Along the top of each side of a laboratory cabinet, a member between the front and rear posts has to keep the frame square while its 400 kg are rolled about, and carry one edge of a 7 kg sheet roof. The posts are 75 mm square and 740 mm apart. Measured from the cabinet's outer face, its top and the member's mid-length, three M5 roof screws come down 16 mm in, at the middle and 330 mm to either side; the opening for a lift-off panel starts 75 mm down; and at mid-length the panel's latch pawl, 20 mm wide, turns up 25 mm in from the outer face and reaches 10 mm above the opening's edge. The room is dry, and 80 are needed a year.

The posts, the panel opening and the pawl leave a space 740 long, 75 high and 25 deep, and a box tube of 25 x 75 x 2 mm fills it. Its inner face is then the surface that the pawl grips.

The tube stands on edge. Its second moment is about 250,000 mm⁴ that way and 43,000 lying flat, so it is six times as stiff against the frame leaning forward or back. The roof's weight hardly matters.

It is S235, sawn square and welded to both posts, then powder coated with the frame.

An M5 thread cut in a 2 mm wall would have 2/0.8 = 2.5 turns. The three roof holes are therefore 7 mm, for rivet nuts, with a light countersink to 8 mm so that the nuts' heads lie flush and the roof sits flat. They are 3.5 mm inboard of the tube's middle, where the roof's screws come down.

CAD program (build123d, mm):

```python
"""Top rail. The origin is the tube's middle, 12.5 in from the cabinet's outer face and 37.5 below its top; x runs along the tube, y into the cabinet and z up."""

from functools import cache
from build123d import *

RIVET_HOLE = {4: 6, 5: 7, 6: 9}
RIVET_HEAD = {4: 7, 5: 8, 6: 10}
DEPTH = 890
WIDTH = 710
POST, RAIL, TUBE_WALL = 75, 25, 2
FRONT_X = DEPTH / 2
SIDE_Y = WIDTH / 2
BAY_X = FRONT_X - POST
ADD, CUT = Mode.ADD, Mode.SUBTRACT
HERE = Location()
BOTH = (-1, 1)


def outline(points, plane=Plane.XY):
    """A sketch through (u, v) corners; (u, v, r) is rounded, and (u, v, -c) chamfered."""
    with BuildSketch(plane) as sketch:
        Polygon(*[point[:2] for point in points], align=None)
        for u, v, *size in points:
            if size and size[0]:
                (fillet if size[0] > 0 else chamfer)(sketch.vertices().sort_by_distance((u, v, 0))[0], abs(size[0]))
    return sketch.sketch


def oblong(u0, u1, v0, v1, r=0):
    return [(u0, v0, r), (u1, v0, r), (u1, v1, r), (u0, v1, r)]


def prism(points, start, end, plane=Plane.XY, mode=ADD):
    extrude(outline(points, plane.offset(start)), amount=end - start, dir=plane.z_dir, mode=mode)


def rod(d, z0, z1, places=(HERE,), mode=ADD):
    with Locations(*places), Locations((0, 0, (z0 + z1) / 2)):
        Cylinder(d / 2, z1 - z0, mode=mode)


def bore(d, z0, z1, places=(HERE,)):
    rod(d, z0, z1, places, CUT)


def turn(profile, place=HERE, mode=ADD):
    """Revolves (r, z) points about a place's z axis."""
    revolve(place * outline(profile, Plane.XZ), axis=Axis.Z.located(place), mode=mode)


def countersinks(d, places):
    """Cones of 90 degrees down each place's z axis: lead-ins and seats of screws."""
    for place in places:
        turn([(0, 0), (d / 2, 0), (0, -d / 2)], place, CUT)


def rivet_holes(thread, places):
    bore(RIVET_HOLE[thread], -5, 0, places)
    countersinks(RIVET_HEAD[thread], places)


def box_tube(w, h, wall, start, end, plane=Plane.XY):
    prism(oblong(-w / 2, w / 2, -h / 2, h / 2, wall + 1), start, end, plane)
    prism(oblong(wall - w / 2, w / 2 - wall, wall - h / 2, h / 2 - wall, 1), start, end, plane, CUT)


ROOF_HOLES = [(x, j * (SIDE_Y - 16)) for j in BOTH for x in (-330, 0, 330)]


@cache
def make_top_rail():
    with BuildPart() as rail:
        box_tube(RAIL, POST, TUBE_WALL, -BAY_X, BAY_X, Plane.YZ)
        rivet_holes(5, [Pos(x, y + SIDE_Y - RAIL / 2, POST / 2) for x, y in ROOF_HOLES[:3]])
    return rail.part


result = make_top_rail()
```
